- Guards a toothed belt and two pulleys at the end of a clean-room axis, and holds belt dust in while suction draws air through the plate behind.
- Datum: centre and front face of that plate, 267 × 90.
- Four posts, 44 long, with M4 threads, at 247 × 36 about the centre.
- Turning parts reach 36 from the plate.
- A tensioning screw's head reaches 131.5 sideways from the centre.
- Room outside: 1 below the plate's lower edge, 5 beyond the other edges, and 50 in front of it; 105 in front while the guard is drawn off forward over the posts.
- Comes off for belt checks twice a year, with a tool.
- Visible, touched by hands, wiped with alcohol. Number: 600 a year.

The guard carries no load but a push, and 600 a year don't pay for a mould. I fold it from 1 mm 5052, which bends without cracking, and anodise it.

It is a tray with the plate's outline, 267 × 90. At 1 mm the inside still clears the tensioning screw's head by 1. The front lies on the posts, 8 beyond the turning parts.

The rim is 44.8 deep, 0.2 less than posts and sheet together. The cover therefore seats on its four posts and not on a folded edge, which is never quite flat. The suction draws air inward through that thin gap, so dust stays inside.

At each corner one flange laps the edge of the next, with a 0.2 seam and no welding. The cut edges there are rounded by 0.5 for the hands. Four 4.5 holes take the M4 screws, so the cover comes off with one key.

The part in FreeCAD (millimetres):

```python
"""Belt cover."""

import math

import FreeCAD as App
import Part
from FreeCAD import Vector

CLEAR = {3: 3.4, 4: 4.5, 5: 5.5, 6: 6.6}
ROD_M = 4
SEAM = 0.2
CASE_W = 267
CASE_H = 90
CASE_COVER_L = 45
CASE_COVER_T = 1
CASE_COVER_DEEP = CASE_COVER_L - SEAM  # the cover seats on its posts, not on its folded rim
CASE_COVER_R = 0.5  # on the cut edge of each lapped corner
POST_PITCH = (247, 36)


def tray(length, width, depth, t, corner_r):
    """Sheet with four flanges folded down at an inner radius of t; its outer face lies on z = 0."""
    bend = 2 * t
    base = Part.makeBox(length - 2 * bend, width - 2 * bend, t,
                        Vector(bend - length / 2, bend - width / 2, -t))
    folds = []
    for turn in (0, 90, 180, 270):
        reach, span, short = (width, length, 0) if turn % 180 else (length, width, t + SEAM)  # one flange laps the other's edge
        x = reach / 2 - bend
        y = bend - span / 2
        d = math.sqrt(0.5)
        outer = Part.Arc(Vector(x, y, 0),
                         Vector(x + bend * d, y, -bend + bend * d),
                         Vector(x + bend, y, -bend))
        inner = Part.Arc(Vector(x + t, y, -bend),
                         Vector(x + t * d, y, -bend + t * d),
                         Vector(x, y, -bend + t))
        profile = Part.Wire([
            outer.toShape(),
            Part.makeLine(Vector(x + bend, y, -bend), Vector(x + t, y, -bend)),
            inner.toShape(),
            Part.makeLine(Vector(x, y, -bend + t), Vector(x, y, 0)),
        ])
        curve = Part.Face(profile).extrude(Vector(0, span - 2 * bend, 0))
        flange = Part.makeBox(t, span - 2 * short, depth - bend,
                              Vector(reach / 2 - t, short - span / 2, -depth))
        for shape in (curve, flange):
            folds.append(shape.rotated(Vector(0, 0, 0), Vector(0, 0, 1), turn))
    folded = base.multiFuse(folds).removeSplitter()

    # the upright corners are rounded after folding
    corners = [e for e in folded.Edges
               if abs(abs(e.CenterOfMass.x) - length / 2) < 1e-4
               and abs(abs(e.CenterOfMass.y) - width / 2) < 1e-4]
    return folded.makeFillet(corner_r, corners)


sheet = tray(CASE_W, CASE_H, CASE_COVER_DEEP, CASE_COVER_T, CASE_COVER_R)  # lapped corners with bend reliefs
holes = [Part.makeCylinder(CLEAR[ROD_M] / 2, 3 * CASE_COVER_T,
                           Vector(sx * POST_PITCH[0] / 2, sy * POST_PITCH[1] / 2, -2 * CASE_COVER_T))
         for sx in (-1, 1) for sy in (-1, 1)]
cover = sheet.cut(holes)

result = cover
Part.show(result)
```
